Lid of a small video aircraft, opened at every battery change. It carries the video transmitter and its antenna. Datum, in mm: x forward from the motor, z up from the chord plane.

1. Body: seat at z 22, rounded opening from x 54.6 to 242.4, 61.8 wide. The lid continues the body's skin, which peaks at z 37.5 near x 170.
2. Transmitter: 30.5 long, 32.5 wide, 14.5 high, 28 g. Top at z 36.5, x 199.5, tilted 4° nose down. It gives off 11 W and needs moving air on all sides. Its antenna lead leaves the rear.
3. Carrier plate: 1 thick, 31 wide, glued beneath the lid from x 171, under the transmitter; its tip latches in the body's nose.
4. Antenna: 4.6 mm stalk through the skin at x 145, leaning back 15°.
5. Rear hold: two magnets, 5 x 2, at x 71, 9 each side of centre.
6. Dry weather, rough handling; 3,000 a year.

The lid is dropped, bent and sat on, so it is steam-moulded in EPP bead foam, hollowed to a 3.5 mm wall behind the transmitter to save mass.

A shaft right through the lid leaves 1 mm round the transmitter's top. It widens downward, to 2 mm at the sides and 3 mm in front at the transmitter's foot. Air from the body is drawn out through that gap and passes the sides of the case, while the top lies in the open stream.

A 3.5 mm wall alone would hold a 4.6 mm stalk poorly, so a boss 12 mm across stands inside the hollow. The slanted hole is drilled after moulding. A 9 mm groove leads the antenna's cable forward to the transmitter.

Below the seat, at the nose end, a spigot gives the carrier plate a land to be glued to. The land slopes with the plate, so the spigot is 1.3 mm deep at its rear and 2.6 mm at its front. Magnet seats are sunk in the rear.

The edge stands 0.4 mm clear of the opening and widens upward by 2 degrees, so the lid centres itself to within that gap as it closes. All the moulded pockets open downward, so the tool needs no slide.

The model, in CadQuery:

```python
"""Hatch."""

import math
import cadquery as cq

DRAFT = 2  # in the pockets of the foam
GLUE = 0.1  # bond line
POD = [(23, 4, 12, -3), (30, 11, 18, -5), (55, 22.5, 25, -9), (90, 32.5, 32.5, -11.5), (130, 39.5, 36, -14), (170, 43, 37.5, -17),
       (205, 42.5, 36.5, -19), (235, 37.5, 32.5, -18.5), (258, 31, 26.5, -15), (273, 25, 20.5, -10), (283, 19.5, 13.5, -7),
       (287, 14, 9.5, -5), (288.5, 9, 6, -3)]
POD_FRAMES = 36
POD_FULL = (2.6, 3)  # how full its section is above and below the chord plane; 2 is an ellipse
PLATE_T = 1
HATCH = [(55, 0), (58, 7), (67.5, 14), (81, 20), (103, 24.5), (128, 28), (152, 30), (174, 30.5), (195, 30), (216, 27.5), (233, 21), (240.5, 11), (242, 0)]
SEAT_Z = 22
BAY_R = 3
HOLLOW, HATCH_WALL, BOSS_D = [(78, 14), (104, 20.5), (130, 24), (168, 26.5)], 3.5, 12  # under the hatch, round the antenna's boss
SPIGOT, SPIGOT_H = [(218, 15.5), (227, 15), (236, 8)], 4  # under the hatch's nose, the land for the tongue
TONGUE = [(19.5, 10), (-27, 10), (-27, 15.5), (24, 15.5), (37, 7), (50.5, 7)]  # half plan from the video unit, which its two prongs carry
MAGNET_X, MAGNET_Y, MAGNET_D, MAGNET_T = 71, 9, 5, 2
VIDEO_X = 199.5
VIDEO_TOP = 36.5
VIDEO_TILT = 4
VIDEO_L = 30.5
VIDEO_W = 32.5
VIDEO_H = 14.5
VIDEO_GAP = 1
GROOVE_W = 9
ANTENNA_X, ANTENNA_Z, ANTENNA_LEAN = 145, 37, 15  # where it leaves the hatch
STALK_D = 4.6
HIGH = 50


def both_sides(half):
    """A closed plan from the points of its left half."""
    return [*((x, -y) for x, y in half), *((x, y) for x, y in reversed(half) if y)]


def even(rows, count):
    """Rows at even steps, on curves that pass through the given ones and never overshoot them."""
    steps = [math.dist(a, b) for a, b in zip(rows, rows[1:])]
    rates = [[(v - u) / h for u, v in zip(a, b)] for a, b, h in zip(rows, rows[1:], steps)]
    slopes = [rates[0], *([2 * p * q / (p + q) if p * q > 0 else 0 for p, q in zip(a, b)] for a, b in zip(rates, rates[1:])), rates[-1]]
    out = []
    for i in range(count):
        s, k = i * sum(steps) / (count - 1), 0
        while k < len(steps) - 1 and s > steps[k]:
            s, k = s - steps[k], k + 1
        t, h = s / steps[k], steps[k]
        out.append([(1 + 2 * t) * (1 - t) ** 2 * a + t * (1 - t) ** 2 * h * p + t * t * (3 - 2 * t) * b + t * t * (t - 1) * h * q
                    for a, b, p, q in zip(rows[k], rows[k + 1], slopes[k], slopes[k + 1])])
    return out


def frame(x, half, top, belly, count=24):
    """The body's section at x, from the keel round to the keel."""
    points = []
    for k in range(count):
        c, s = math.sin(2 * math.pi * k / count), -math.cos(2 * math.pi * k / count)
        full, high = (POD_FULL[0], top) if s > 0 else (POD_FULL[1], -belly)
        r = (abs(c) ** full + abs(s) ** full) ** (-1 / full)
        points.append(cq.Vector(x, half * r * c, high * r * s))
    ways = [(points[(k + 1) % count] - points[k - 1]) * 0.5 for k in range(count)]
    for k in (count // 4, 3 * count // 4):
        ways[k] = cq.Vector(0, 0, ways[k].z)  # upright at the widest line, where the body's own mould parts
    edge = cq.Edge.makeSpline([*points, points[0]], tangents=[*ways, ways[0]], parameters=list(range(count + 1)), scale=False)
    return cq.Wire.assembleEdges([edge])


def pod():
    return cq.Solid.makeLoft([frame(*row) for row in even(POD, POD_FRAMES)])


def hatch_room(gap):
    """The hatch's plan, drafted upward from its seat."""
    middle = (HATCH[0][0] + HATCH[-1][0]) / 2
    half_l, half_w = middle - HATCH[0][0], max(y for _, y in HATCH)
    plans = []
    for z in (SEAT_Z, HIGH):
        grow = gap + (z - SEAT_Z) * math.tan(math.radians(DRAFT))
        points = [cq.Vector(middle + (x - middle) * (1 + grow / half_l), y * (1 + grow / half_w), z) for x, y in both_sides(HATCH)]
        plans.append(cq.Wire.assembleEdges([cq.Edge.makeSpline(points, periodic=True)]))
    return cq.Solid.makeLoft(plans, True)


def lining(wall, rear, front):
    """The body, one wall smaller, over a little more than this length."""
    return cq.Solid.makeLoft([frame(x, half - wall, top - wall, belly + wall) for x, half, top, belly in even(POD, POD_FRAMES) if rear - 12 < x < front + 12])


def rounded(plan):
    """A plan with its corners rounded."""
    return cq.Sketch().polygon([*plan, plan[0]]).vertices().fillet(BAY_R)


def video_place():
    """The middle of the video unit's top."""
    return cq.Location((VIDEO_X, 0, VIDEO_TOP), (0, 1, 0), VIDEO_TILT)


def antenna_place():
    return cq.Location((ANTENNA_X, 0, ANTENNA_Z), (0, 1, 0), -ANTENNA_LEAN)


def tongue_place():
    """The tongue's underside, below the middle of the video unit."""
    return video_place() * cq.Location((0, 0, -VIDEO_H - PLATE_T))


def hatch_skin():
    spigot = (
        cq.Workplane("XY", origin=(0, 0, SEAT_Z))
        .placeSketch(rounded(both_sides(SPIGOT)))
        .extrude(-SPIGOT_H, taper=2 * DRAFT)
    )
    return cq.Workplane(obj=pod()).intersect(hatch_room(0)).union(spigot)


def hatch_pockets():
    """Hollow with the groove for the antenna's lead, the video unit's shaft, and the seats of tongue and magnets; all open downward."""
    rear, half = min(x for x, _ in TONGUE) - GLUE, max(y for _, y in TONGUE) + GLUE
    hollow = (
        cq.Workplane("XY", origin=(0, 0, SEAT_Z - 1))
        .placeSketch(rounded(both_sides([*HOLLOW, (HOLLOW[-1][0], GROOVE_W / 2), (VIDEO_X, GROOVE_W / 2)])))
        .extrude(HIGH - SEAT_Z, taper=DRAFT)
        .intersect(cq.Workplane(obj=lining(HATCH_WALL, HOLLOW[0][0], VIDEO_X)))
    )
    boss = (
        cq.Workplane("XY", origin=(ANTENNA_X + 3, 0, SEAT_Z - 1))
        .circle(BOSS_D / 2)
        .extrude(HIGH - SEAT_Z, taper=-DRAFT)
    )
    shaft = (
        cq.Workplane("XY", origin=(VIDEO_X, 0, VIDEO_TOP + 1.5))
        .placeSketch(cq.Sketch().rect(VIDEO_L + 2 * VIDEO_GAP, VIDEO_W + 2 * VIDEO_GAP).vertices().fillet(2))
        .extrude(-VIDEO_H - 2 * SPIGOT_H, taper=-VIDEO_TILT)
    )
    tongue = (
        cq.Workplane(cq.Plane(tongue_place() * cq.Location((rear, 0, PLATE_T - SPIGOT_H))))
        .box(TONGUE[-1][0] - rear, 2 * half, SPIGOT_H, centered=(False, True, False))
    )
    magnets = (
        cq.Workplane("XY", origin=(0, 0, SEAT_Z))
        .pushPoints([(MAGNET_X, side * MAGNET_Y) for side in (1, -1)])
        .circle((MAGNET_D + GLUE) / 2)
        .extrude(MAGNET_T, both=True)
    )
    return hollow.cut(boss).union(shaft).union(tongue).union(magnets)


def make_hatch():
    stalk = cq.Workplane(cq.Plane(antenna_place())).circle((STALK_D + GLUE) / 2).extrude(25, both=True)
    return hatch_skin().cut(hatch_pockets()).cut(stalk)


result = make_hatch()
```
